This wall separates the two chambers of a tandem air cylinder, while a stem slides through it.

- Datum: centre of the underside, z up.
- It rests at z = 0 on the end of the lower cylinder, a ring from 40.8 to 42.3 mm diameter.
- Around it the upper cylinder has a 43 mm recess up to z = 1.4, then a 40 mm bore with a 1 mm tapered mouth.
- A ground stem of 8.96 mm passes through the centre and strokes 20 mm.
- The upper piston comes down to z = 6.5.
- Above there may be 8 bar, which pushes down with 955 N; below is open air. Neither the stem nor the bore may leak.
- Filtered air that may be damp, warm surroundings.
- 400 a year.

Pressure only ever pushes this wall down onto the lower cylinder, so it needs no screws. A collar of 42.9 × 1.2 mm is trapped in the recess with 0.2 mm of float, and the two cylinders can close on each other first. Shear at the collar is 955 / (π × 39.95 × 1.2) = 6 MPa.

It is round throughout, so I turn it from 6061-T6 bar in two chuckings. The height is 6 mm, 0.5 mm short of the piston.

Both seals are O-rings of 2 mm cord in grooves 2.6 mm wide. The outer groove's floor is 36.8 mm, which squeezes the cord by 20 % in the 40 mm bore. The inner groove is 12.3 mm and squeezes it by about 16 % on the stem, less because that ring slides. The 9.2 mm hole clears the stem, which the pistons guide.

CAD program (build123d, mm):

```python
"""Divider. Wall between the two cylinders, trapped by its collar"""

from build123d import *

EDGE_BREAK = 0.3
BORE = 40
SPIGOT_D = 43
SPIGOT_PLAY = 0.05
GLAND_W = 2.6
STEM_GLAND_D = 12.3
DIVIDER_GLAND_D = 36.8
DIVIDER_H = 6
COLLAR_H = 1.2
DIVIDER_HOLE = 9.2
DIVIDER_GLAND_Z = 2.3
STEM_NOMINAL = 9


def half_section(points):
    """A section in (radius, height), to be revolved about Z."""
    with BuildSketch(Plane.XZ) as section:
        Polygon(*points, align=None)
    return section.sketch


def ring_groove(z, width, inner_d, outer_d):
    revolve(half_section([(inner_d / 2, z), (outer_d / 2, z), (outer_d / 2, z + width), (inner_d / 2, z + width)]), Axis.Z, mode=Mode.SUBTRACT)


collar_r, plug_r, hole_r = (SPIGOT_D - 2 * SPIGOT_PLAY) / 2, (BORE - SPIGOT_PLAY) / 2, DIVIDER_HOLE / 2
with BuildPart() as divider:
    revolve(half_section([(hole_r + EDGE_BREAK, 0), (collar_r, 0), (collar_r, COLLAR_H - EDGE_BREAK), (collar_r - EDGE_BREAK, COLLAR_H), (plug_r, COLLAR_H),
                          (plug_r, DIVIDER_H - EDGE_BREAK), (plug_r - EDGE_BREAK, DIVIDER_H), (hole_r + EDGE_BREAK, DIVIDER_H),
                          (hole_r, DIVIDER_H - EDGE_BREAK), (hole_r, EDGE_BREAK)]), Axis.Z)
    ring_groove(DIVIDER_GLAND_Z, GLAND_W, DIVIDER_GLAND_D, BORE)
    ring_groove((DIVIDER_H - GLAND_W) / 2, GLAND_W, STEM_NOMINAL, STEM_GLAND_D)

result = divider.part
```
